Needed: the pivot that hangs a 5 g camera in the cradle of a small drone, one at each side, 400,000 a year. The camera is tilted by hand through 90°; separate rubber rings give the friction.

Distances along the tilt axis, from the camera's middle:
- The cradle's cheek runs from 12.25 to 15.1 mm and has a plain hole of 4.8 mm diameter.
- The camera's side has a hole of 4.0 mm diameter from 12.0 mm inward to its wall's inner face at 9.9 mm.
- The sensor's pocket begins 5.5 mm from the middle.

The pivot goes in from outside by hand, after the camera has been lowered into the cradle, and must then stay in without a tool or a further piece. It turns with the camera. Its outer end is in plain view. The mould should need no slide.

Pushed in once and then turning in a plain plastic hole, this wants a springy, slippery material: acetal, injection moulded.

From outside inward there are four steps. A domed head of 8.6 mm covers the cheek's hole. A 4.6 mm journal turns in the 4.8 mm hole and ends in a shoulder at the camera's side, 12.0 mm from the middle. A 3.96 mm neck fits the camera's hole. Behind the wall two barbs stand 0.35 mm beyond the hole's edge, with 0.1 mm of slack, and a cone ahead of them leads them in.

A slit 1.4 mm wide runs from the tip through neck and journal almost to the head. It leaves each prong 0.7 mm to move inward. Its barb needs 0.44 mm, since its corners at the flats must pass the round hole too, and the long prong bends gently. The neck and barbs are flattened to 2.6 mm. The mould parts in a plane through the axis and opens crosswise, the way the slit passes through, so slit and barbs come out without a slide. The parting line crosses the visible head, and must be kept fine there.

CAD program (build123d, mm):

```python
"""Pivot cap."""

import math
from functools import cache
from build123d import *

DRAFT = 1.0
CAMERA_HALF = 11
CAMERA_WALL = 1.1
PIVOT_CAP_X = 15.3
PIVOT_CAP_D = 8.6
JOURNAL_D = 4.6
PIVOT_HOLE_D = 4
PIVOT_BARB = 0.35
PIVOT_SLIT = 1.4
COLLAR_X = 12


def rect(x0, x1, y0, y1, r=0.0):
    return [(x0, y0, r), (x1, y0, r), (x1, y1, r), (x0, y1, r)]


def pad(wide, long, r=0.0):
    return rect(-wide / 2, wide / 2, -long / 2, long / 2, r)


def lean(height, draft=DRAFT):
    return abs(height) * math.tan(math.radians(draft))


def outline(corners, z=0.0, inset=0.0):
    """A closed wire at height z through corners (x, y, radius), moved inward by inset."""
    if sum(a[0] * b[1] - b[0] * a[1] for a, b in zip(corners, corners[1:] + corners[:1])) < 0:
        corners = corners[::-1]
    points, turns = [Vector(c[0], c[1], z) for c in corners], []
    for k, (corner, point) in enumerate(zip(corners, points)):
        a, b = (point - points[k - 1]).normalized(), (points[(k + 1) % len(points)] - point).normalized()
        angle = math.atan2(a.cross(b).Z, a.dot(b))
        point = point + Vector(0, 0, 1).cross(a + b) * (inset / (1 + a.dot(b)))
        radius = max(corner[2] - inset * math.copysign(1, angle), 0.15) if corner[2:] and corner[2] else 0
        run = radius * math.tan(abs(angle) / 2)
        bulge = (b - a).normalized() * (radius / math.cos(angle / 2) - radius) if radius else Vector()
        turns.append((point - a * run, point + bulge, point + b * run, radius))
    edges = []
    for (start, middle, end, radius), following in zip(turns, turns[1:] + turns[:1]):
        edges += [Edge.make_three_point_arc(start, middle, end)] if radius else []
        edges.append(Edge.make_line(end, following[0]))
    return Wire(edges)


class Tapered(BasePartObject):
    """An outline lofted through levels (z, inset)."""

    def __init__(self, corners, *levels, mode=Mode.ADD):
        super().__init__(Solid.make_loft([outline(corners, z, inset) for z, inset in levels], ruled=True), mode=mode)


class Prism(Tapered):
    """An outline at z0, extruded to z1 with draft."""

    def __init__(self, corners, z0, z1, inset=0.0, draft=DRAFT, mode=Mode.ADD):
        super().__init__(corners, (z0, inset), (z1, inset + lean(z1 - z0, draft)), mode=mode)


class Turned(BasePartObject):
    """A section (r, z, radius) revolved about z."""

    def __init__(self, section, mode=Mode.ADD):
        super().__init__(Solid.revolve(Face(outline(section)).rotate(Axis.X, 90), 360, Axis.Z), mode=mode)


class Across(BasePartObject):
    """A side view extruded from a to b: (x, z) along "y", or (y, z) along "x"."""

    def __init__(self, corners, along, a, b, mode=Mode.ADD):
        plane, way = (Plane.YZ.offset(a), (b - a, 0, 0)) if along == "x" else (Plane.XZ.offset(-a), (0, b - a, 0))
        super().__init__(Solid.extrude(Face(outline(corners)).moved(plane.location), way), mode=mode)


CUT, KEEP = Mode.SUBTRACT, Mode.INTERSECT


@cache
def make_pivot_cap():
    """It turns in the cradle's cheek, and two barbs snap behind the camera's wall.

    z = 0 is the head's underside, 15.3 mm from the camera's middle, and z points outward.
    """
    shoulder, journal, neck = COLLAR_X - PIVOT_CAP_X, JOURNAL_D / 2, PIVOT_HOLE_D / 2 - 0.02
    catch, barb = CAMERA_HALF - PIVOT_CAP_X - CAMERA_WALL - 0.1, PIVOT_HOLE_D / 2 + PIVOT_BARB
    with BuildPart() as part:
        Turned([(0, shoulder), (neck, shoulder), (neck, catch), (barb, catch), (barb, catch - 0.3), (neck - 0.2, catch - 1.2), (0, catch - 1.2)])
        Prism(pad(6, 2.6), shoulder, catch - 2, draft=0, mode=KEEP)
        Turned([(0, 2.8), (PIVOT_CAP_D / 2 - 0.5, 2.3, 1.2), (PIVOT_CAP_D / 2, 0.1), (journal, 0), (journal, shoulder), (0, shoulder)])
        Across(rect(-PIVOT_SLIT / 2, PIVOT_SLIT / 2, catch - 2, -0.1, 0.5), "y", -3, 3, mode=CUT)
    return part.part


result = make_pivot_cap()
```
